This compound gear runs loose under a small servo's output gear. Its axle is a brass shaft, 1.1 mm, which turns slowly with the output. Take the deck as z = 0.

- Seat: part of a ring, 2.2 to 3.4 across, at z 1.0.
- Above: the output gear's face at z 3.325. It drops 0.075 when someone pushes on the horn, and the push then goes through your gear to the seat.
- Driver: 10 teeth, module 0.2, 20°, shift 0.4, tips 2.54, z 0.8 to 1.9. Ratio 3.1:1.
- Driven: 34 teeth, module 0.18, 25°, tips 6.46, z 1.9 to 3.1, lifting up to 0.15. Ratio 34:12; its profile follows yours.

Both mates are on an axis 4.15 mm away; backlash is 0.02 in each mesh. A 6.66 mm wheel on that axis turns below, up to z 0.8. Stall torque 5.7 mN m, 1,000 rpm, grease, 300,000 a year.

Besides turning, this gear is a thrust washer, so its length is exact: 2.25 mm, from the seat at z 1.0 to z 3.25, where the output gear lands.

The 31-tooth wheel is 0.7 wide and keeps 0.2 mm from the wheels below and above. The 12-tooth pinion fills the rest, 1.55 mm, and reaches the driven wheel's top even when that lifts. At 25° twelve teeth need no shift against undercut; 0.18 thickens them a little.

PA6, moulded in one piece, runs on brass with grease. The bore is 1.14. Its 0.04 of play is more than a moulded bore scatters, so it won't bind, at the cost of some lost motion. The wall under the pinion's roots is 0.32 mm.

The gate must stay off the seat, which ends at radius 1.7. Its well is centred at radius 2.1, and the well's floor lies wholly outside the seat.

CAD program (CadQuery, mm):

```python
"""Gear 3. Here z = 0 is its underside, which runs on the seat, 1.0 above the deck."""

import math
import cadquery as cq

lead_in = 0.15


class Mesh:
    def __init__(self, module, pinion, wheel, centres, pressure_angle, pinion_shift, pinion_d, wheel_d, backlash, root_clearance):
        self.module = module
        self.pinion = pinion
        self.wheel = wheel
        self.centres = centres
        self.pressure_angle = pressure_angle
        self.pinion_shift = pinion_shift
        self.pinion_d = pinion_d
        self.wheel_d = wheel_d
        self.backlash = backlash
        self.root_clearance = root_clearance


stack_centres = 4.15
meshes = [Mesh(0.15, 10, 31, 3.1, 20, 0.5, 1.94, 4.85, 0.03, 0.35),
          Mesh(0.16, 12, 40, 4.19, 20, 0.4, 2.38, 6.66, 0.03, 0.35),
          Mesh(0.2, 10, 31, stack_centres, 20, 0.4, 2.54, 6.56, 0.02, 0.25),
          Mesh(0.18, 12, 34, stack_centres, 25, 0.18, 2.6, 6.46, 0.02, 0.18),
          Mesh(0.25, 9, 24, stack_centres, 25, 0.23, 2.85, 6.48, 0.025, 0.18)]


def step(start, length, angle):
    return (start[0] + length * math.cos(math.radians(angle)), start[1] + length * math.sin(math.radians(angle)))


end_float = 0.15
running_play = 0.04
wheel_gap = 0.2  # between wheels that overlap, more than their end float
gate_well_d = 0.9
gate_floor_d = 0.6
gate_well_depth = 0.3
gear3_gate_r = 2.1  # outside the crescent that gear 3 runs on
gear3_wheel = 0.7
gear4_wheel = 1.2
gear3_pinion = wheel_gap + gear4_wheel + end_float
pot_shaft_d = 1.1


def bore(d, depth, mouth=lead_in):
    """A hole that runs up from z = 0, with a lead-in at its mouth."""
    hole = cq.Workplane("XY").circle(d / 2).extrude(depth)
    return hole.union(cq.Workplane(obj=cq.Solid.makeCone(d / 2 + mouth, d / 2, mouth)))


def involute(angle):
    return math.tan(angle) - angle


def teeth_outline(mesh, teeth, shift, tip_d, mate_d):
    """Involute teeth, the first on +x. Each root is one arc, tangent to both flanks, that clears the tips of the mate."""
    angle = math.radians(mesh.pressure_angle)
    base_r = mesh.module * teeth / 2 * math.cos(angle)
    root_r = mesh.centres - mate_d / 2 - mesh.root_clearance * mesh.module

    def roll(r):
        return math.acos(min(1, base_r / r))

    def half_tooth(r):
        return (math.pi / 2 + 2 * shift * math.tan(angle)) / teeth + involute(angle) - involute(roll(r))

    def flank(r, side, tooth=0):
        return step((0, 0), r, 360 * tooth / teeth + side * math.degrees(half_tooth(r)))

    foot_r = root_r  # where the root's arc leaves the flank
    for _ in range(30):
        half_gap = math.pi / teeth - half_tooth(foot_r)
        lean = half_gap + roll(foot_r)
        bottom_r = foot_r * (math.cos(half_gap) - math.sin(half_gap) * (1 - math.sin(lean)) / math.cos(lean))
        foot_r += (root_r - bottom_r) / 2
    radii = [base_r / math.cos(roll(foot_r) + (roll(tip_d / 2) - roll(foot_r)) * k / 8) for k in range(9)]
    outline = cq.Workplane("XY").moveTo(*flank(foot_r, -1))
    for k in range(teeth):
        if foot_r < base_r:
            outline = outline.lineTo(*flank(base_r, -1, k))
        outline = (
            outline.spline([flank(r, -1, k) for r in radii])
            .lineTo(*flank(tip_d / 2, 1, k))
            .spline([flank(r, 1, k) for r in reversed(radii)])
        )
        if foot_r < base_r:
            outline = outline.lineTo(*flank(foot_r, 1, k))
        outline = outline.threePointArc(step((0, 0), root_r, 360 * (k + 0.5) / teeth), flank(foot_r, -1, k + 1))
    return outline.close()


def wheel_outline(mesh):
    """The wheel's shift is what leaves the mesh its backlash at its centres."""
    angle, teeth = math.radians(mesh.pressure_angle), mesh.pinion + mesh.wheel
    working_angle = math.acos(mesh.module * teeth / 2 * math.cos(angle) / mesh.centres)
    tight_shifts = (involute(working_angle) - involute(angle)) * teeth / (2 * math.tan(angle))
    shift = tight_shifts - mesh.pinion_shift - mesh.backlash / (2 * mesh.module * math.sin(angle))
    return teeth_outline(mesh, mesh.wheel, shift, mesh.wheel_d, mesh.pinion_d)


def pinion_outline(mesh):
    return teeth_outline(mesh, mesh.pinion, mesh.pinion_shift, mesh.pinion_d, mesh.wheel_d)


driven = meshes[2]
wheel_h = gear3_wheel
driving = meshes[3]
pinion_height = gear3_pinion
axle_d = pot_shaft_d
play = running_play
well_r = gear3_gate_r

wheel, pinion = wheel_outline(driven), pinion_outline(driving)
top, tip_r = wheel_h + pinion_height, driving.pinion_d / 2

# the pinion's tips are chamfered to slide into mesh
tip_chamfer = (
    cq.Workplane("XZ")
    .polyline([(tip_r - lead_in, top), (tip_r + lead_in, top - 2 * lead_in), (tip_r + lead_in, top)])
    .close()
    .revolve(360, (0, 0, 0), (0, 1, 0))
)
gate_well = cq.Workplane(
    obj=cq.Solid.makeCone(gate_well_d / 2, gate_floor_d / 2, gate_well_depth, pnt=cq.Vector(well_r, 0, 0))
)

result = (
    wheel.extrude(wheel_h)
    .union(pinion.extrude(top))
    .cut(tip_chamfer)
    .cut(bore(axle_d + play, top))
    .cut(gate_well)
)
```
